- A shelf for electronics on the left of a mobile robot's chassis.
- Datum: the robot's centre; x right, y rearward, z from the floor, in mm.
- It rests at z 185 on a rail (x −140 to −150; screws at y −116 and 95) and on pillars at (−255, −112), (−215, 96) and (−152, 253), all for M5.
- It carries a control board on M3 posts at x −244 and −162, y −105, −12 and 105; a wire guard at (−258, ±40) and a cable tray at (−150, 200), both M4.
- Looms need tying at (−162, −185), (−162, −235) and (−171, 272).
- Keep clear of a bridge (to x −153, y −66 to 30), the tyre (from x −275), motor leads that rise near (−198, 196) and the battery, which is lowered in from above (from y 272; its feet reach x −156).
- Load: a few kilograms. 1,000 a year.

Everything on this shelf is screwed down from above, and nuts below would be out of reach. The plate is therefore 5 mm thick and tapped: an M4 thread gets seven turns. In 5052 aluminium that thickness stays light, and the sheet is laser-cut flat without a bend.

The outline follows the neighbours. The main field runs to x −270, 5 mm off the tyre, and holds the board and the wire guard. A notch leaves 1 mm round the bridge. Behind y 135 the plate shrinks to a strip ending at x −168, so the motor's leads can rise past it.

A narrow arm runs forward to y −250 with two pairs of tie slots for the front loom; a third pair sits at the rear end. The slots are 4.5 mm wide, which the laser cuts cleanly in this thickness. Clearance holes of 5.5 mm take the M5 screws into rail and pillars.

The part in OpenSCAD (millimetres):

```openscad
// Left deck. z = 0 is its underside, 185 mm above the floor.

$fn = 96;
eps = 0.1;

SIDES = [-1, 1];  // left, right
PLATE = 10;
RAIL_X = 140;
BRIDGE_Y = [-66, 30];
DECK_X = 138;
DECK_T = 5;
DECK_SCREW_Y = [-116, 95];
PILLARS = [[-255, -112], [-215, 96], [-152, 253]];
TRAY_SCREWS = [[-150, 200]];
GUARD_X = 270;
GUARD_SCREWS = [[-258, -40], [-258, 40]];
CONTROL_AT = [-203, 0];
CONTROL_HOLES = [for (x = [-41, 41], y = [-105, -12, 105]) [x, y]];
CLEAR_5 = 5.5;

WIDE_SLOT = 4.5;  // for the laser in plate over 4 mm

CONTROL_POSTS = [for (p = CONTROL_HOLES) CONTROL_AT + p];
DECK_TIES = [[-162, -185], [-162, -235], [-171, 272]];

outline = [
    [DECK_X, -250, 5], [176, -250, 5], [176, -125, 10],
    [GUARD_X, -125, 8], [GUARD_X, 118, 8], [168, 135, 15],
    [168, 240, 10], [184, 256, 10], [184, 284, 5],
    [159, 284, 3], [159, 268, 3], [DECK_X, 262, 3]
];
notch_end = BRIDGE_Y[1] + 1;

notch = RAIL_X + PLATE + 4;
inner = [
    [DECK_X, notch_end], [notch, notch_end, 2],
    [notch, BRIDGE_Y[0] - 1, 2], [DECK_X, BRIDGE_Y[0] - 1]
];

function xy(p) = [p[0], p[1]];
function unit(v) = v / norm(v);

// Points of an arc of radius r in corner p, between the directions a and b of its edges
function arc(p, a, b, r) =
    let (
        angle = acos(a * b),
        centre = p + unit(a + b) * r / sin(angle / 2),
        start = p + a * r / tan(angle / 2) - centre,
        sweep = sign(a[1] * b[0] - a[0] * b[1]) * (180 - angle),
        steps = ceil($fn * abs(sweep) / 360)
    )
    [for (k = [0 : steps])
        let (t = sweep * k / steps)
        centre + [start[0] * cos(t) - start[1] * sin(t),
                  start[0] * sin(t) + start[1] * cos(t)]];

// A polygon through corners [u, v] or [u, v, radius]
module shape(points) {
    n = len(points);
    polygon([for (i = [0 : n - 1])
        let (
            p = xy(points[i]),
            a = unit(xy(points[(i + n - 1) % n]) - p),
            b = unit(xy(points[(i + 1) % n]) - p)
        )
        each (len(points[i]) == 3 ? arc(p, a, b, points[i][2]) : [p])]);
}

// Through holes
module holes(spots, d) {
    for (p = spots)
        translate([p[0], p[1], -eps])
            cylinder(d = d, h = DECK_T + 2 * eps);
}

module slot(length, width) {
    hull()
        for (s = SIDES)
            translate([s * (length - width) / 2, 0])
                circle(d = width);
}

// Pairs of slots, each leaving a bridge for a cable tie
module tie_slots(spots, turn = 0, bridge = 7, width = 3.2) {
    for (p = spots, s = SIDES)
        translate(p)
            rotate(turn)
                translate([0, s * (bridge + width) / 2])
                    slot(8, width);
}

difference() {
    linear_extrude(DECK_T)
        difference() {
            mirror([1, 0]) shape(concat(outline, inner));
            tie_slots(DECK_TIES, 90, width = WIDE_SLOT);
        }
    holes(PILLARS, CLEAR_5);
    holes([for (y = DECK_SCREW_Y) [-(RAIL_X + PLATE / 2), y]], CLEAR_5);
    holes(CONTROL_POSTS, 3);
    holes(concat(GUARD_SCREWS, TRAY_SCREWS), 4);
}
```
